- Slides in a 6 mm bore in a robot finger and pulls the link that bends the next joint.
- Datum: the 2 mm pin, 5 mm long, that joins it to the link. The link is 1.52 mm thick, with an eye of 1.85 mm radius, and swings a little.
- A greased steel screw, M3 × 0.5, drives it from behind. The screw's tip lies 9.7 mm behind the pin with the joint open and 2.7 mm with it bent.
- A nut on the screw ends 21.5 mm behind the pin's open position; travel is 7.1 mm.
- With the joint open, a hinge pin 2 mm thick crosses in front, 2.5 mm beyond the link's pin and 3.6 mm to the side of the bore's axis.
- The plunger must not turn with the screw.
- Pull: up to 265 N. Yearly need: 1,400.

It is both nut and slider against steel, so I turn it from phosphor bronze, 5.96 mm across for the 6 mm bore.

The M3 thread runs from the tail to 1.35 mm short of the pin, which leaves the screw's tip 1.3 mm to spare at full bend. The tail lies 14.1 mm behind the pin. With the joint open 4.4 mm of screw is engaged, and at full bend 0.35 mm is left to the nut.

A milled slot of 1.7 mm takes the link. The flat link in its slot also stops the plunger from turning. The pin is pressed into 1.98 mm holes and bears on 1.65 mm a side, about 40 MPa at 265 N.

The nose ends 1.8 mm beyond the pin with a 0.7 mm bevel. At the slot's edges, where the metal comes nearest, a square corner would just touch the hinge pin; the bevel clears it by 0.5 mm.

The model, in OpenSCAD:

```openscad
// Middle plunger.

$fn = 96;

LEAD_IN = 0.3;
SCREW_D = 3;  // M3, in the close fit 4H/4h
LEAD = 0.5;
PIN_D = 2;
PRESS = 0.02;
PLUNGER_D = 6;
PLUNGER_PLAY = 0.04;
PLUNGER_NOSE = 1.8;
PLUNGER_THROAT = 2.3;
PLUNGER_SLOT = 1.7;
// where tap and core hole end, from the pin: at full bend the screw's tip stays over two pitches short of the tap's
PLUNGER_TAP = -1.35;
PLUNGER_CORE = -0.6;

r = (PLUNGER_D - PLUNGER_PLAY) / 2;
tail = -14.1;

module body() {
    rotate_extrude()
        polygon([
            [0, PLUNGER_NOSE],
            [r - 0.7, PLUNGER_NOSE],
            [r, PLUNGER_NOSE - 0.7],
            [r, tail + LEAD_IN],
            [r - LEAD_IN, tail],
            [SCREW_D / 2, tail],
            [SCREW_D / 2, PLUNGER_TAP],
            [(SCREW_D - LEAD) / 2, PLUNGER_TAP],
            [(SCREW_D - LEAD) / 2, PLUNGER_CORE],
            [0, PLUNGER_CORE]
        ]);
}

module slot() {
    translate([-PLUNGER_SLOT / 2, -5, -PLUNGER_THROAT])
        cube([PLUNGER_SLOT, 10, PLUNGER_THROAT + 5]);
}

module pin_hole() {
    rotate([0, 90, 0])
        cylinder(d = PIN_D - PRESS, h = 10, center = true);
}

difference() {
    body();
    slot();
    pin_hole();
}
```
